- The job: hold up to ten leads, side by side, where they pass round the edge of a sheet-metal bulkhead in a delivery robot.
- It sits on the bulkhead's flat side flange, 23 mm wide and 345 mm long.
- The leads come from plugs 17 mm apart and should keep that spacing. Their middles run 7 mm off the flange.
- Leads are 3 to 6.5 mm thick and already have their plugs on, so they can't be threaded through.
- They must not chafe or fall out as the robot shakes, and must come out again by hand.
- Damp air and some splash.
- Four in each robot, 200 a year.

Plugs are already on the leads, so every hole needs a way in from the side. Rubber lets one flat piece be both clip and cushion. I cut it from 10 mm EPDM sheet, which stands damp, and glue its back to the flange.

The strip is 170 mm long: ten places at 17 mm. Each hole is 6.5 mm, for the thickest lead, with its middle 7 mm from the back. A 2 mm slit runs from the hole to the free edge. The lips bend aside when a lead is pushed in, and even the 3 mm leads can't slip out by themselves.

At 13 mm deep the strip keeps 2.75 mm of rubber in front of each hole and 3.75 mm behind it. Between holes 10.5 mm remains, so opening one slit hardly moves its neighbour.

CAD program (FreeCAD, mm):

```python
"""Cable comb. Drawn flat, with its back on the X axis."""

import math

import FreeCAD as App
import Part
from FreeCAD import Vector

HOOP_Y = 160
BOARD_Z = 396
PLUG_PITCH = 17
COMB_Y = 167
COMB_T = 10
COMB_H = 13
LANE_ZS = [BOARD_Z + (3.5 - k) * PLUG_PITCH for k in range(10)]

HOLE_R = 3.25
SLOT_W = 2

half_length = len(LANE_ZS) * PLUG_PITCH / 2
hole_y = COMB_Y - HOOP_Y
# Height at which the slot's sides meet the hole
mouth_y = hole_y + math.sqrt(HOLE_R**2 - (SLOT_W / 2) ** 2)
z = -COMB_T / 2

start = Vector(-half_length, 0, z)
corner = Vector(half_length, 0, z)
last = Vector(half_length, COMB_H, z)
edges = [
    Part.LineSegment(start, corner).toShape(),
    Part.LineSegment(corner, last).toShape(),
]

# Along the open edge from right to left, down into each lane and out again
for k in range(len(LANE_ZS)):
    x = ((len(LANE_ZS) - 1) / 2 - k) * PLUG_PITCH
    right_top = Vector(x + SLOT_W / 2, COMB_H, z)
    right_mouth = Vector(x + SLOT_W / 2, mouth_y, z)
    hole_bottom = Vector(x, hole_y - HOLE_R, z)
    left_mouth = Vector(x - SLOT_W / 2, mouth_y, z)
    left_top = Vector(x - SLOT_W / 2, COMB_H, z)
    edges += [
        Part.LineSegment(last, right_top).toShape(),
        Part.LineSegment(right_top, right_mouth).toShape(),
        Part.Arc(right_mouth, hole_bottom, left_mouth).toShape(),
        Part.LineSegment(left_mouth, left_top).toShape(),
    ]
    last = left_top

end = Vector(-half_length, COMB_H, z)
edges.append(Part.LineSegment(last, end).toShape())
edges.append(Part.LineSegment(end, start).toShape())

comb = Part.Face(Part.Wire(edges)).extrude(Vector(0, 0, COMB_T))

result = comb
Part.show(result)
```
